- Steadies the root of a robot arm's beam where it butts against a joint's metal plate. Two per arm, 100 a year.
- Datum: the plate's face, x = 0; x along the beam, y across, z up.
- Plate: 29 high, flat to y = ±42, then rounded away; M4 threads at y = ±36, z = 0.
- Beam: aluminium profile 40 wide, 20 high, starting at x = 0, with a 6 mm T-slot on the centreline of each narrow side for M5 nuts, and two more in each wide side. Its own end screws clamp it to the plate.
- Load: 13 Nm bending the beam up or down. The part must stop it rocking if the end screws slacken.
- On one arm section a fixed stop, 40 wide, meets the underside 13 below the beam's axis, x 24 to 28, with 185 N.

The stop fixes two sizes: the underside lies 13 mm from the beam's axis, so the part is 26 high, and it is 28 long. Printed PA12 allows a close pocket with gussets around it, without tools.

The pocket has 0.15 mm of play a side and a lead-in at its mouth. Alone it would not stop the rocking: 0.3 mm of play in all over 28 mm of length lets the beam tip 0.6° each way, or 11 mm per metre of arm, before the pocket bears. So two steel shims, 36 wide, 28 long and nominally 0.15 thick, are glued to the beam's top and underside, between its rounded corners, and picked to leave no play. They must not stand out past the beam's end, which seats on the plate. If the end screws slacken, 13 Nm then presses on the pocket at once, over the 24 mm or so of the shims' width that the beam's slots leave backed: 6 × 13,000 / (24 × 28²) = 4.1 MPa, which nylon bears. Walls are 2.9 mm above and below the beam and 4.4 at its sides, where an M5 screw at x = 17 enters each slot.

The flange is 5 mm thick and 98 wide, to take the M4 screws at ±36. From it the part tapers to 53 at the mouth. Between upper and lower gussets, 3 mm thick each, the sides stay open over 20 mm of height, so a key runs straight to the M4 heads. Edges are bevelled 0.8 mm.

The model, in build123d:

```python
"""Fork socket. Flares from the beam to a wide flange on the joint's plate, with an open pocket between its gussets."""

from collections import namedtuple
from build123d import *

X = Vector(1, 0, 0)
Y = Vector(0, 1, 0)
SIDES = (1, -1)
CUT = Mode.SUBTRACT
STANDING = (Align.CENTER, Align.CENTER, Align.MIN)
PLAY = 0.15  # above and below the beam, glued steel shims take it up
LEAD_IN = 0.5
CLEAR = {2: 2.3, 2.5: 2.8, 3: 3.4, 3.5: 3.9, 4: 4.5, 5: 5.5}
Servo = namedtuple("Servo", "width nose tail depth seams horn_d horn_h hub_d circle horn_screw holes_x holes_z socket")
LARGE = Servo(33.5, 13.75, 44.75, 44, (-9, -35), 26, 2.6, 10, 22, 2.5, (-6, -38), (-14, -30), (-19, -39.5))
PAIR_HALF = 45.5  # from the middle of the joint's two servos, which sit back to back, to each one's front face
BEAM_W = 40
BEAM_H = 20
SLEEVE_W, SLEEVE_H = 49, 26
FORK_SCREW_Y = 36
FORK_HALF = PAIR_HALF + LARGE.horn_h
SOCKET_FLANGE, SOCKET_LENGTH, SOCKET_SCREW_X, SOCKET_EDGE = 5, 28, 17, 0.8


def seat(at, up, along=None):
    """A place with its z toward up and its x toward along."""
    return Plane(at, x_dir=along, z_dir=up).location


def both(half):
    return (-half, half)


def block(xs, ys, zs, mode=Mode.ADD):
    with Locations((sum(xs) / 2, sum(ys) / 2, sum(zs) / 2)):
        Box(abs(xs[1] - xs[0]), abs(ys[1] - ys[0]), abs(zs[1] - zs[0]), mode=mode)


def boss(at, way, d, length, mode=Mode.ADD):
    with Locations(seat(at, way)):
        Cylinder(d / 2, length, align=STANDING, mode=mode)


def bore(at, way, d, depth):
    boss(at, way, d, depth, CUT)


def outline(points, radius=0):
    """A polygon in XY, with rounded corners if a radius is given."""
    area = sum(a[0] * b[1] - b[0] * a[1] for a, b in zip(points, [*points[1:], points[0]]))
    with BuildSketch() as sketch:
        Polygon(*(points if area > 0 else points[::-1]), align=None)
        if radius:
            fillet(sketch.vertices(), radius)
    return sketch.sketch


def about_x(half):
    return [*half, *[(x, -y) for x, y in reversed(half)]]


def beam_pocket(mouth, floor):
    """A pocket along x for the 20 x 40 beam, with a lead-in."""
    plane = Plane((mouth, 0, 0), x_dir=Y, z_dir=X * (floor - mouth))
    block((mouth, floor), both(BEAM_W / 2 + PLAY), both(BEAM_H / 2 + PLAY), CUT)
    w, h = BEAM_W / 2 + PLAY + LEAD_IN, BEAM_H / 2 + PLAY + LEAD_IN
    extrude(plane * outline(about_x([(w, h), (-w, h)])), LEAD_IN, taper=45, mode=CUT)


wide, narrow = FORK_HALF + 1, SLEEVE_W / 2
with BuildPart() as socket:
    extrude(outline(about_x([(0, wide), (SOCKET_FLANGE, wide), (SOCKET_LENGTH - 3, narrow + 2), (SOCKET_LENGTH, narrow + 2)]), 1), SLEEVE_H / 2, both=True)
    chamfer(socket.edges().filter_by(Plane.XY), SOCKET_EDGE)
    beam_pocket(SOCKET_LENGTH, 0)
    for s in SIDES:
        block((SOCKET_FLANGE, SOCKET_LENGTH - 4), (s * narrow, s * (wide + 1)), both(BEAM_H / 2), CUT)
        bore((0, s * FORK_SCREW_Y, 0), X, CLEAR[4], SOCKET_FLANGE)
    bore((SOCKET_SCREW_X, -narrow, 0), Y, CLEAR[5], SLEEVE_W)

result = socket.part
```
